- Floor of a bench slide scanner: carries all 19 kg. 60 a year; 5 kg at most.
- Datum: centreline x = 0, hood front y = 0, underside z = 0.
- Feet: M10 at (±104, 48), (±104, 432).
- Stage supports, x ±90, 12 wide: M5 at y 150, 270, 390; 4 mm pins at 162, 372.
- Columns, x ±125: M6 at y 294.5, 344.5; pins at 309.5, 329.5.
- Lamp, 1 W, at (0, 218): three M3 on radius 21, at 0°, 120°, 240°.
- Hood inside: front y 3, corners R59, x ±132.8 at y 98; M4 at (±45, 11). Trim lips at x ±132 until y 122.
- Side panels, x ±134: M6 at y 132, 416, z 7.5. Rib toes 8 wide at y 254, 382, x 122–130, stand 4 deep; they leave 12 rearward, 4.5 down, then outward.
- Rear panel, y 466.5: M4 at x 0, ±80, z 7.5.
- Cable chain: M2 at (-113.75, 264), (-99.25, 264). Earth: M4 at (-122, 425).

Everything that must stay aligned stands on this plate, so I want one stiff piece with all its pin holes drilled in one jig. Aluminium plate 15 mm thick does it, routed on both faces. Its edge also takes the M6 and M4 cover screws at mid-thickness.

Two pockets 9 mm deep take out 136 x 305 x 9 mm³, about 1 kg, and bring the plate to about 3.8 kg. They end at x ±68, so supports and columns stand on full thickness. So does the lamp, between the pockets, where the plate takes its heat.

The outline keeps 1.5 mm inside the hood and widens to ±134 only behind the trim lips. Each rib toe gets a seat 4 mm deep that leads rearward into a 9 mm pocket, open at the edge, because the toe ends 8.5 mm down before it moves out. Screws for columns, lamp and hood come from below with sunk heads.

The part in FreeCAD (millimetres):

```python
"""Base plate."""

import math
import FreeCAD as App
import Part
from FreeCAD import Vector

HALF_W = 137
DEPTH = 468
WALL = 3
APRON_R = 62
APRON_BACK = 98
LEAN, LEAN_Y = 4, 115  # the hood's sides open out to the full width at this y
SEAM_START = (108, 206)
TRIM_W = 6
TRIM_LIP = 8
PANEL_RIB_YS = (254, 382)
PANEL_RIB_W = 8
PANEL_RIB_DEEP = 12
TOE_BACK = 4
TOE_SEAT = 4
PANEL_SLIDE = 12
SIDE_SCREW_YS = (132, 416)
BLOCK_X = 45
BLOCK_W = 16
BLOCK_SCREW_SUNK = 4.5
REAR_T = 1.5
REAR_SCREW_XS = (-80, 0, 80)
FOOT_X, FOOT_YS = 104, (48, 432)
BASE_T, BASE_GAP = 15, 1.5
POCKET_HALF, POCKET_YS, POCKET_DEEP = 68, ((50, 175), (260, 440)), 9
SUPPORT_X = 90
SUPPORT_SCREW_YS = (150, 270, 390)
SUPPORT_DOWEL_YS = (162, 372)
UPRIGHT_X = 119
UPRIGHT_T = 12
BEAM_T = 15
BRIDGE_SCREW = 25
BRIDGE_DOWEL = 10
OPTIC_Y = 218
CENTRE_H = 22
BRACKET_TOP = 12
CARRIAGE_Y = 264
BODY_WEB = 10
CARRIAGE_BOSS = 4
LAMP_SCREW_R = 21
LAMP_SCREW_SUNK = 5.5
LANE = 3.5
LOOP = ("x_home", "x_motor", "x_limit")  # the cables in the energy chain
LOOP_X = -106.5
LOOP_FIXED_Y = 264
BASE_EARTH_XY = (-122, 425)
PITCH = {2: 0.4, 3: 0.5, 4: 0.7, 5: 0.8, 6: 1, 10: 1.5}
CLEARANCE = {2: 2.4, 3: 3.4, 4: 4.5, 5: 5.5, 6: 6.6}
COUNTERBORE = {3: 6.5, 4: 8, 5: 9.5, 6: 11}
PRESS = -0.02
LEAD_IN = 0.3
EDGE_BREAK = 0.3
DOWEL_L = {3: 10, 4: 12}  # half of it is pressed in
UP = Vector(0, 0, 1)
DOWN = Vector(0, 0, -1)
LEFT = Vector(-1, 0, 0)
RIGHT = Vector(1, 0, 0)
BACK = Vector(0, 1, 0)


def sin(angle):
    return math.sin(math.radians(angle))


def cos(angle):
    return math.cos(math.radians(angle))


def tan(angle):
    return math.tan(math.radians(angle))


def both(size, middle=0):
    return middle - size, middle + size


def grid(xs, ys, zs):
    """All points with these x, y and z; each is one value or several."""
    xs, ys, zs = (v if isinstance(v, (tuple, list)) else [v] for v in (xs, ys, zs))
    return [Vector(x, y, z) for x in xs for y in ys for z in zs]


def ring_of(radius, angles, z, x=0, y=0):
    return [Vector(x + radius * cos(a), y + radius * sin(a), z) for a in angles]


def edges_at(shape, *points):
    """The upright edges that stand at these (x, y) points."""
    return [e for e in shape.Edges
            if any(math.dist((e.CenterOfMass.x, e.CenterOfMass.y), p) < 0.01 for p in points)]


def span(xs, ys, radius, deep):
    """The room of a pocket between two x and two y, sunk into the plate's top."""
    box = Part.makeBox(xs[1] - xs[0], ys[1] - ys[0], deep, Vector(xs[0], ys[0], BASE_T - deep))
    return box.makeFillet(radius, edges_at(box, *[(x, y) for x in xs for y in ys]))


def turned(*profile):
    """A body of revolution about z, from its (radius, z) corners."""
    points = [Vector(p[0], 0, p[1]) for p, q in zip(profile, profile[1:] + profile[:1]) if p != q]
    face = Part.Face(Part.makePolygon(points + points[:1]))
    return face.revolve(Vector(0, 0, 0), Vector(0, 0, 1), 360)


def bore(*steps, point=False, lead_in=0):
    """The room of a hole that runs down from z = 0; each step is a diameter and the depth where it ends."""
    profile, top = [(0, 0), (steps[0][0] / 2 + lead_in, 0)], lead_in
    for d, depth in steps:
        profile += [(d / 2, -top), (d / 2, -depth)]
        top = depth
    return turned(*profile, (0, -top - point * d / 2 / tan(59)))


def tapped(size, depth):
    return bore((size, depth), (size - PITCH[size], depth + 2 * PITCH[size]), point=True)


def tapped_through(size, length, lead_in=0):
    return bore((size, length), lead_in=lead_in)


def counterbored(size, sunk, length, lead_in=0):
    return bore((COUNTERBORE[size], sunk), (CLEARANCE[size], length), lead_in=lead_in)


def reamed(d, depth):
    return bore((d, depth), (round(d) - 0.2, depth + 0.5), point=True, lead_in=LEAD_IN)


def dowel_seat(d):
    return reamed(d + PRESS, DOWEL_L[d] / 2)


def holes(body, hole, points, out=UP):
    """Cut a hole in the body at each point of a face that looks toward out."""
    turn = App.Rotation(UP, out)
    return body.cut([hole.transformed(App.Placement(p, turn).toMatrix()) for p in points])


def side_at(y, inset=0):
    """Half the hood's width at y."""
    return HALF_W - inset / cos(LEAN) + (y - LEAN_Y) * tan(LEAN)


WEB_Y = CARRIAGE_Y + CARRIAGE_BOSS + BRACKET_TOP + CENTRE_H
BEAM_Y = WEB_Y + BODY_WEB
UPRIGHT_Y = BEAM_Y + BEAM_T / 2
PANEL_IN, REAR_IN = HALF_W - WALL, DEPTH - REAR_T

FEET = grid(both(FOOT_X), FOOT_YS, 0)
FRONT_BLOCKS = grid(both(BLOCK_X), WALL + BLOCK_W / 2, 0)
UPRIGHT_FOOT_SCREWS = grid(both(UPRIGHT_X + UPRIGHT_T / 2), both(BRIDGE_SCREW, UPRIGHT_Y), 0)
BASE_UPRIGHT_DOWELS = grid(both(UPRIGHT_X + UPRIGHT_T / 2), both(BRIDGE_DOWEL, UPRIGHT_Y), BASE_T)
BASE_SUPPORT_DOWELS = grid(both(SUPPORT_X), SUPPORT_DOWEL_YS, BASE_T)
CLAMP_HOLES = grid(both(len(LOOP) * LANE / 2 + 2, LOOP_X), LOOP_FIXED_Y, BASE_T)
DECK_SCREWS = grid(both(SUPPORT_X), SUPPORT_SCREW_YS, 0)
CENTRING_ANGLES = (0, 120, 240)
SINK_SCREWS = ring_of(LAMP_SCREW_R, CENTRING_ANGLES, 0, y=OPTIC_Y)

lip_y = SEAM_START[0] + TRIM_W + TRIM_LIP + 0.5  # the plate is full width behind the trims' lips
nose_y = APRON_BACK
inset = WALL + BASE_GAP
narrow = side_at(nose_y, inset)
front = side_at(inset, inset)

# a flat front, round corners and leaning sides
half = [(front, inset), (narrow, nose_y), (narrow, lip_y), (PANEL_IN, lip_y + 4), (PANEL_IN, REAR_IN)]
outline = [Vector(x, y, 0) for x, y in half + [(-x, y) for x, y in reversed(half)]]
plate = Part.Face(Part.makePolygon(outline + outline[:1])).extrude(Vector(0, 0, BASE_T))
plate = plate.makeFillet(APRON_R - inset, edges_at(plate, (front, inset), (-front, inset)))
plate = plate.makeFillet(8, edges_at(plate, (narrow, lip_y), (-narrow, lip_y)))
plate = plate.makeFillet(2, edges_at(plate, (PANEL_IN, REAR_IN), (-PANEL_IN, REAR_IN)))

for ys in POCKET_YS:
    plate = plate.cut(span(both(POCKET_HALF), ys, 12, POCKET_DEEP))

toe_in, half = PANEL_IN - PANEL_RIB_DEEP - 0.5, PANEL_RIB_W / 2
for xs, ys, deep in (((toe_in, PANEL_IN - TOE_BACK + 0.3), (-2 * half, PANEL_SLIDE), TOE_SEAT),  # a rib's toe stands here
                     ((toe_in, PANEL_IN + 6), (half + 1, PANEL_SLIDE + 2 * half), POCKET_DEEP)):  # and comes out here
    for y in PANEL_RIB_YS:
        pocket = span(xs, (y + ys[0], y + ys[1]), 3.5, deep)
        plate = plate.cut(pocket)
        plate = plate.cut(pocket.mirror(Vector(0, 0, 0), Vector(1, 0, 0)))
plate = plate.removeSplitter()

plate = holes(plate, tapped_through(10, BASE_T), FEET, DOWN)
plate = holes(plate, counterbored(4, BLOCK_SCREW_SUNK, BASE_T, EDGE_BREAK), FRONT_BLOCKS, DOWN)
plate = holes(plate, counterbored(6, 6.5, BASE_T, EDGE_BREAK), UPRIGHT_FOOT_SCREWS, DOWN)
plate = holes(plate, dowel_seat(4), BASE_UPRIGHT_DOWELS + BASE_SUPPORT_DOWELS)
plate = holes(plate, tapped(2, 5), CLAMP_HOLES)
plate = holes(plate, tapped_through(5, BASE_T, EDGE_BREAK), DECK_SCREWS, DOWN)
plate = holes(plate, counterbored(3, LAMP_SCREW_SUNK, BASE_T, EDGE_BREAK), SINK_SCREWS, DOWN)
plate = holes(plate, tapped(4, 9), [Vector(*BASE_EARTH_XY, BASE_T)])
for out in (LEFT, RIGHT):
    plate = holes(plate, tapped(6, 13), grid(out.x * PANEL_IN, SIDE_SCREW_YS, BASE_T / 2), out)
plate = holes(plate, tapped(4, 10), grid(REAR_SCREW_XS, REAR_IN, BASE_T / 2), BACK)

result = plate.removeSplitter()
Part.show(result)
```
